- Rear cross member of a tracked mower's welded frame; it also carries the battery housing.
- Datum: the machine's centre plane, the housing floor's underside and the front row of housing studs.
- Side webs: 4 mm steel, inner faces 348 mm either side of centre. They reach 50 mm below the floor and 53 mm behind the front row.
- Four M6 studs are welded on top: two in the front row at ±218 mm, two 30 mm behind it at ±84 mm.
- A corner brace at each end butts on the front face, 15 mm ahead of the front row.
- Loads at each end: 120 N m of roll from the track, and 140 N m about the vertical in a turn on the spot.
- Outdoors. 600 a year.

Both end moments try to rack the frame, one in the vertical plane and one in the horizontal. A closed section handles both, and a stock tube needs only two square cuts. I use 60 x 30 x 2 mm box tube in S235, sawn to 696 mm to fit between the webs and welded at its ends.

It lies flat because the studs need it: their rows are 30 mm apart, and the front face must be 15 mm ahead of the first. A 60 mm top then leaves 15 mm behind the second row as well.

Lying flat also puts the greater stiffness against the larger moment. About the vertical the section modulus is about 5,000 mm³, so 140 N m gives 28 MPa. About the fore-and-aft axis it is about 3,400 mm³, so 120 N m gives 35 MPa. Even added together they are well below the yield of 235 MPa, which leaves room for the local stress at the brace welds.

The part in build123d (millimetres):

```python
"""Rear tube.

The origin is the tube's middle: on the centre plane, 15 mm below the housing floor's underside
and 15 mm behind the front row of studs. y points to the rear, z up.
"""

from build123d import *

PLATE = 4
FRAME_X = 352
WEB_X = FRAME_X - PLATE
REAR_TUBE = (60, 30)
TUBE_WALL, TUBE_R = 2, 4
X = Vector(1, 0, 0)
Y = Vector(0, 1, 0)
CUT = Mode.SUBTRACT


def rectangle(u0, u1, v0, v1, radius=0):
    return [(u0, v0, radius), (u1, v0, radius), (u1, v1, radius), (u0, v1, radius)]


def across(axis, at):
    """The sketch plane square to an axis: its coordinates are the other two, in the order x, y, z."""
    return Plane.YZ.offset(at) if axis == X else Plane.XZ.offset(-at) if axis == Y else Plane.XY.offset(at)


def outline(plane, points):
    """A polygon through (u, v), or (u, v, radius) where the corner is rounded."""
    with BuildSketch(plane) as sketch:
        Polygon(*[p[:2] for p in points], align=None)
        for u, v, radius in (p for p in points if len(p) > 2 and p[2]):
            fillet(sketch.vertices().sort_by_distance((u, v, 0))[0], radius)
    return sketch.sketch


def prism(axis, start, end, points, mode=Mode.ADD):
    extrude(outline(across(axis, start), points), end - start, dir=axis, mode=mode)


def box_section(width, height, wall=0):
    return rectangle(wall - width / 2, width / 2 - wall, wall - height / 2, height / 2 - wall, TUBE_R - wall)


with BuildPart() as tube:
    prism(X, -WEB_X, WEB_X, box_section(*REAR_TUBE))
    prism(X, -WEB_X, WEB_X, box_section(*REAR_TUBE, TUBE_WALL), CUT)

result = tube.part
```
